- Vertical shaft that joins a cart's two-wheel drive unit to its body. It turns 90° and slides 10 mm, each way from the middle.
- Heights are above the ground with the shaft in its middle position.
- Guide: two ball bushings, bore 30, rolling directly on the shaft, from 146.5 to 276.5 mm.
- Below: a pocket in the axle block, floor at 95, top at 135, 22.1 mm fore and aft by 31.2 across. A 12 mm pin runs fore and aft at 112, on which the block rocks 1.5° each way.
- Above: an 8 mm stop disc that must turn with the shaft, underside at 287, bore 30.3 with flats 24.3 apart. A thin M27 × 1.5 nut, 8 mm high, holds it.
- Inside: a 19 mm spring on a 19 × 7 thrust bearing that stands at 150.
- Load: 260 N fore and aft at ground level.

Balls run straight on this shaft, so its surface decides the choice: C45, turned, induction hardened along the track and ground to 29.99 mm.

The full round runs from 136 to 287 mm. At either end of the 10 mm travel it still covers both bushings, with 0.5 mm to spare. Below it, two flats leave a tang 22 mm thick that fits the block's pocket, with a 12 mm cross hole for the rocker pin. Above it, flats 24 mm apart form the stop disc's seat and drive, and the end is threaded M27 × 1.5.

A 20 mm bore from the top down to 150 mm houses spring and thrust bearing, which saves height above the shaft. It leaves a 5 mm wall in the track. At the lower bushing's centre, 179 mm up, the pull bends the shaft with 260 × 0.179 = 47 N m, and the hollow section sees about 22 MPa.

CAD program (CadQuery, mm):

```python
"""Swivel shaft."""

import cadquery as cq

PLATE = 6
HEAVY = 8
SPRING_TRAVEL = 10
BLOCK_Z = (30, 135)
ROCKER_Z = 112
ROCKER_D = 12
TANG_T, TANG_Z = 22, (98, 136)
SHAFT_D, SHAFT_PLAY = 30, 0.01  # h5
BUSH = (SHAFT_D + 0.03, 45, 65)  # sealed rotary-stroke ball bushing, bore F6
HOUSING_DROP = 64
HOUSING_LIP = (40, 1.5)
HOUSING_SPIGOT = HOUSING_LIP[1] + 2 * BUSH[2] + 0.5 - HOUSING_DROP
CHANNEL_Z = BLOCK_Z[1] + SPRING_TRAVEL + HOUSING_DROP + PLATE
HOUSING_TOP_Z = CHANNEL_Z - PLATE + HOUSING_SPIGOT
DISC_Z = HOUSING_TOP_Z + SPRING_TRAVEL
DISC_FLATS = 24
DISC_SEAT = 5
SHAFT_NUT_H, SHAFT_THREAD, SHAFT_BORE, SHAFT_BORE_Z = 8, 27, 20, 150
SHAFT_TOP_Z = DISC_Z + HEAVY + SHAFT_NUT_H


def flats(across, z0, z1):
    """The stock to remove on both sides of a pair of flats."""
    return (
        cq.Workplane("XY", origin=(0, 0, z0))
        .pushPoints([(0, -(across + 10) / 2), (0, (across + 10) / 2)])
        .rect(SHAFT_D, 10)
        .extrude(z1 - z0)
    )


SHAFT_R, SHAFT_STEP_Z = (SHAFT_D - SHAFT_PLAY) / 2, DISC_Z + DISC_SEAT
SHAFT_PROFILE = [(0, SHAFT_TOP_Z), (SHAFT_THREAD / 2 - 1.2, SHAFT_TOP_Z), (SHAFT_THREAD / 2, SHAFT_TOP_Z - 1.2), (SHAFT_THREAD / 2, SHAFT_STEP_Z), (SHAFT_R - 0.5, SHAFT_STEP_Z),
                 (SHAFT_R, SHAFT_STEP_Z - 0.5), (SHAFT_R, TANG_Z[0] + 1), (SHAFT_R - 1, TANG_Z[0]), (0, TANG_Z[0])]

bore = cq.Workplane("XY", origin=(0, 0, SHAFT_BORE_Z)).circle(SHAFT_BORE / 2).extrude(SHAFT_TOP_Z - SHAFT_BORE_Z)
rocker_hole = cq.Workplane("XZ").center(0, ROCKER_Z).circle(ROCKER_D / 2).extrude(SHAFT_D, both=True)

shaft = (
    cq.Workplane("XZ")
    .polyline(SHAFT_PROFILE)
    .close()
    .revolve(360, (0, 0, 0), (0, 1, 0))
    .cut(bore)
    .cut(flats(TANG_T, *TANG_Z))
    .cut(flats(DISC_FLATS, DISC_Z, SHAFT_TOP_Z))
    .cut(rocker_hole)
)

result = shaft
```
